Most of a stacker crane's switchgear sits on one panel in its cabinet. It is wired on the bench and then put in through the front. From the panel's centre, seen from the front:

- four M8 standoffs, 25 high, on the cabinet's back at x = ±480, z = ±680;
- three device rails, M5 screws at x = ±470, z = -620, -360 and -80;
- three inverters at x = -360, -120 and 120, M5 screws at z = 260 and 620.

The door opening is 1,040 wide at its narrowest and 1,720 high. Cable glands need the space below z = -750. The devices weigh 25 kg together, and a buffer stop pushes them squarely off or onto the panel at 10 m/s². Nobody can reach behind it once it is in. Inverters and rails must be earthed through it. Twenty a year.

The panel is a flat sheet of 1,020 × 1,420. That passes the 1,040 opening with 20 to spare, reaches past the standoffs, and ends at z = -710, above the glands.

Galvanised steel is left unpainted, so rails and inverters touch bare zinc and are bonded to the panel by their screws; its own bond to the cabinet, through the standoffs, is to be tested. It also needs no finishing.

Since the back can't be reached, twelve 6.4 holes take M5 clinch nuts, six for the rails and six for the inverters. A device can then be changed from the front. Nine 10 mm holes fit the M8 standoffs, the four given and five more, with room to line up.

The sheet is 3.04 thick and weighs about 35 kg. In a buffer stop its bolts share only some 600 N, but held at its four corners alone the sheet would be too limp. As a beam 1,360 long, with I = 1,020 × 3.04³ / 12 = 2,390 mm⁴, it would bow 5 × 600 × 1,360³ / (384 × 210,000 × 2,390) = 39 mm, and strike the cabinet's back, which is only 25 behind it. The rails lie across that span and the inverters cover only a quarter of it, so they wouldn't save it. The panel therefore has holes for five more standoffs, and the designer of the cabinet's back is asked to add these, M8 and 25 high, at x = 0, z = 0; x = ±480, z = 0; and x = 0, z = ±680. That halves both spans and cuts the bow between standoffs to a sixteenth, about 2.4 mm. The back is a thin sheet too and gives behind the middle standoff, but that still holds the two 25 apart there. How much the panel and the cabinet's back then move together is to be tested.

The part in build123d (millimetres):

```python
"""Mounting panel, drawn lying flat about its centre: y here is the brief's z, and the front is the face at z = T3.

PANEL_Z and the rows are heights above the cabinet's underside.
"""

from build123d import *

T3 = 3.04
PANEL_Z = 1000
PANEL_BOLTS = [(x, z) for x in (-480, 0, 480) for z in (-680, 0, 680)]  # those between the corners keep the sheet from bowing onto the cabinet's back
TERMINAL_ROW, POWER_ROW, CONTROL_ROW, INVERTER_ROW = 380, 640, 920, 1440
RAIL_SCREW_X = (-470, 470)
INVERTER_X, INVERTER_SCREWS = {"travel": -360, "hoist": -120, "forks": 120}, [(0, -180), (0, 180)]


def panel(w, h, r=3, at=(0, 0), plane=Plane.XY):
    with BuildSketch(plane) as sketch:
        with Locations(at):
            RectangleRounded(w, h, r) if r else Rectangle(w, h)
    return sketch.sketch


def holes(d, points=((0, 0),), about=(0, 0)):
    """Through holes along z."""
    with Locations(*[(about[0] + u, about[1] + v) for u, v in points]):
        Hole(d / 2)


def plate(w, h, t, *patterns, r=3):
    """A rectangular plate with patterns of holes, each (diameter, centres)."""
    with BuildPart() as part:
        extrude(panel(w, h, r), t)
        for d, points in patterns:
            holes(d, points)
    return part.part


rails = [(x, z - PANEL_Z) for x in RAIL_SCREW_X for z in (TERMINAL_ROW, POWER_ROW, CONTROL_ROW)]
inverters = [(x + u, INVERTER_ROW + v - PANEL_Z) for x in INVERTER_X.values() for u, v in INVERTER_SCREWS]

result = plate(1020, 1420, T3, (10, PANEL_BOLTS), (6.4, rails + inverters), r=8)
```
